A floor lock's foot has to come off its leg with hand tools. This part belongs to the foot: it is joined for good to the steel disc and locates the leg. Heights are from the disc's seat, on which the leg's end also stands.

1. Leg: round steel tube, 25.4 mm outside, upright.
2. An M5 x 40 screw crosses the leg at 6 mm and must hold this part to it. The lock nut is 6.2 mm high and has to be fully engaged.
3. The disc's flat seat is 34 mm across.
4. A 12 mm spacer crosses above, with its underside at 18 mm.
5. Downward load goes from the leg straight into the disc. This part takes the side load, 360 N at the floor, 11 mm below the seat, and the foot's own weight when it is raised.
6. Wet mopping, indoors. Yearly need: 20,000.

A plain ring around the leg takes side load from every direction, so the screw only has to keep the foot from dropping off.

The ring is sawn from S235 tube, 32 mm outside with a 3.1 mm wall. Its 25.8 mm bore slips over the leg with 0.4 mm of play. Outside, it leaves 1 mm of the disc's seat all round for the weld. Across 32 mm, the M5 x 40 screw has 8 mm left for a 6.2 mm nut.

It is 11 mm high, which keeps 7 mm free under the spacer. One 5.5 mm hole passes through both walls at 6 mm, drilled in a jig so that it lines up with the leg. The weld beads stop short of the screw, so its head and nut can seat. The ring is zinc plated together with the disc, before any rubber goes on.

The part in FreeCAD (millimetres):

```python
"""Foot collar."""

import FreeCAD as App
import Part
from FreeCAD import Vector

TUBE_D = 32
TUBE_WALL = 3.1  # drawn tube with no seam in its bore, 0.4 over the leg
COLLAR_H, SCREW_Z = 11, 6  # the ring's height, and its cross screw's above the disc's seat
SCREW_HOLE = 5.5


def tube(d, wall, length):
    outer = Part.makeCylinder(d / 2, length)
    bore = Part.makeCylinder(d / 2 - wall, length)
    return outer.cut(bore)


screw_hole = Part.makeCylinder(
    SCREW_HOLE / 2, 2 * TUBE_D, Vector(-TUBE_D, 0, SCREW_Z), Vector(1, 0, 0)
)
collar = tube(TUBE_D, TUBE_WALL, COLLAR_H).cut(screw_hole)

result = collar
Part.show(result)
```
